Two worm drives turn our camera head, one for pan and one for tilt. One bracket design must hold motor and worm in both: 200 a year, inside a sealed housing.

Origin on the worm's axis, x toward the motor, z up from the mounting floor.
- Floor at z −19. Its 3.8 mm holes at (−5, −11) and (11, −11) take M3 screws from below.
- Worm wheel: axis upright at y 26.44, 41.7 mm across.
- Worm: 14.4 mm across, x −9 to 9.
- Motor: 35 mm square, face at x 23, pilot 22 × 2, M3 threads on a 26 mm square.
- Tail bearing: 5 × 16 × 5, x −19 to −14.
- Home switch: lies at z 10, one M3 screw at (−17.5, −11).
- On the tilt floor a 43 mm bearing housing stands 5.5 mm proud round the wheel's axis, and a screw tip may show at (−17.7, 8.8).

The wheel slips at 5 N m. The mesh must be adjustable.

Worm and motor must share one axis, so the bracket is a single milled piece of 6061-T6: a 6 mm base with a wall at each end. The 22 mm motor pilot and the 16 mm bearing seat are bored in line from the motor's side.

At 5 N m the wheel pushes the worm along its axis with 5 / 0.020 = 250 N. One way, a shoulder behind the bearing takes it; the other way, retaining compound does, for which the seat has 0.03 mm of play. The tail wall is 6.5 mm thick and sees 250 × 13 / 194 = 17 MPa at the base.

The base stops at y 4, but its slant up to the tail wall would by itself clear the tilt bearing's housing by only 0.1 mm. A 1 mm pocket underneath clears the screw tip. The two M3 threads in the base meet oversize floor holes, so the bracket slides up to 0.4 mm each way to set the mesh. With the bare slant, the mesh on the tilt floor could be closed by 0.1 mm at most, which ordinary milling error can use up. So the underside has a relief of 22 mm radius about the wheel's axis, 6 mm high from the floor; this leaves 0.5 mm to the housing, enough for the whole 0.4 mm. Two upper screws hold the motor on its 3 mm wall. The tail wall's top, at z 10, carries the home switch.

The part in build123d (millimetres):

```python
"""Worm bracket. The worm lies on x, the motor at +x and the wheel at +y."""

import math
from build123d import *

B625 = (5, 16, 5)
MODULE = 0.8
TEETH = 50
WORM_PD = 12.8
LEAD_ANGLE = math.degrees(math.atan(MODULE / WORM_PD))
WHEEL_PD = MODULE * TEETH / math.cos(math.radians(LEAD_ANGLE))
CENTRES = (WHEEL_PD + WORM_PD) / 2
WORM_HEIGHT = 19
STEPPER = 35
STEPPER_PITCH = 26
STEPPER_PILOT = 22
STEPPER_FACE = 23
TAIL_WALL, TAIL_TOP, MOTOR_WALL_T, BRACKET_BASE_T, BRACKET_FEET, HOME_SCREW = (-20.5, -14), 10, 3, 6, [(-5, -11), (11, -11)], (-17.5, -11)
CARTRIDGE_CIRCLE = 50
FIT = 0.05
BOND = 0.03
PITCH = {2: 0.4, 2.5: 0.45, 3: 0.5, 4: 0.7, 5: 0.8, 6: 1, 8: 1.25}
CLEAR = {3: 3.4, 4: 4.5, 5: 5.5, 6: 6.6, 8: 9}
DOWN = (Align.CENTER, Align.CENTER, Align.MAX)
X, Y, Z = Vector(1, 0, 0), Vector(0, 1, 0), Vector(0, 0, 1)


def polar(r, angle):
    return r * math.cos(math.radians(angle)), r * math.sin(math.radians(angle))


def circle_of(d, count, start=0):
    return [polar(d / 2, start + 360 * k / count) for k in range(count)]


def corners(a, b, x=0, y=0):
    return [(x + i * a, y + j * b) for i in (-1, 1) for j in (-1, 1)]


def facing(point, normal, x_dir=None):
    """A place whose z points along the normal."""
    return Plane(point, x_dir=x_dir, z_dir=normal).location


def outline(points, plane=Plane.XY, grow=0):
    """A sketch through corner points. A third number rounds that corner, or chamfers it if negative."""
    with BuildSketch() as sketch:
        Polygon(*[p[:2] for p in points], align=None)
        for u, v, size in (p for p in points if len(p) == 3):
            corner = sketch.vertices().sort_by_distance((u, v))[0]
            fillet(corner, size) if size > 0 else chamfer(corner, -size)
        if grow:
            offset(amount=grow, kind=Kind.INTERSECTION)
    return plane * sketch.sketch


def slab(points, plane, start, end, grow=0, mode=Mode.ADD):
    extrude(outline(points, plane.offset(start), grow), end - start, dir=plane.z_dir, mode=mode)


def on(z, points):
    return [Pos(x, y, z) for x, y in points]


def drill(places, d, depth):
    """Holes that go down the z of each place."""
    with Locations(*places):
        Cylinder(d / 2, depth, align=DOWN, mode=Mode.SUBTRACT)


def tap(places, d, depth):
    """Blind threads, drilled two and a half pitches deeper."""
    drill(places, d, depth)
    drill(places, d - PITCH[d], depth + 2.5 * PITCH[d])


CARTRIDGE_HOLES = circle_of(CARTRIDGE_CIRCLE, 4, 45)
STEPPER_HOLES = corners(STEPPER_PITCH / 2, STEPPER_PITCH / 2)
MOTOR_SCREWS = [(x, y) for x, y in STEPPER_HOLES if y > 0]
WORM_AXIS = facing((0, 0, 0), X, Y)
TIP_RELIEF = facing((CARTRIDGE_HOLES[2][0], CENTRES + CARTRIDGE_HOLES[2][1], -WORM_HEIGHT), -Z)  # clears the tip of a screw in the tilt bearing's housing
HOUSING_RELIEF = facing((0, CENTRES, -WORM_HEIGHT), -Z)  # clears the housing itself while the mesh is set

half, wall, (tail0, tail1) = STEPPER / 2, STEPPER_FACE - MOTOR_WALL_T, TAIL_WALL
plan = [(tail0, -half), (STEPPER_FACE, -half), (STEPPER_FACE, half), (wall, half), (wall, 4, 5.5), (tail1 + 8, 4, 5.5), (tail1, TAIL_TOP), (tail0, TAIL_TOP)]
side = [(tail0, -WORM_HEIGHT), (STEPPER_FACE, -WORM_HEIGHT), (STEPPER_FACE, half), (wall, half), (wall, BRACKET_BASE_T - WORM_HEIGHT), (tail1, BRACKET_BASE_T - WORM_HEIGHT), (tail1, TAIL_TOP), (tail0, TAIL_TOP)]
with BuildPart() as bracket:
    slab(plan, Plane.XY, -WORM_HEIGHT, half)
    slab(side, Plane.XZ, -half, half, mode=Mode.INTERSECT)
    drill([WORM_AXIS * Pos(0, 0, STEPPER_FACE)], STEPPER_PILOT + FIT, MOTOR_WALL_T)
    drill([WORM_AXIS * Pos(x, y, STEPPER_FACE) for x, y in MOTOR_SCREWS], CLEAR[3], MOTOR_WALL_T)
    drill([WORM_AXIS * Pos(0, 0, tail1)], B625[1] + BOND, B625[2])
    drill([WORM_AXIS * Pos(0, 0, tail1)], B625[1] - 3, tail1 - tail0)
    drill(on(BRACKET_BASE_T - WORM_HEIGHT, BRACKET_FEET), 3, BRACKET_BASE_T)
    tap([Pos(*HOME_SCREW, TAIL_TOP)], 3, 6)
    drill([TIP_RELIEF], 6, 1)
    drill([HOUSING_RELIEF], 44, 6)

result = bracket.part
```
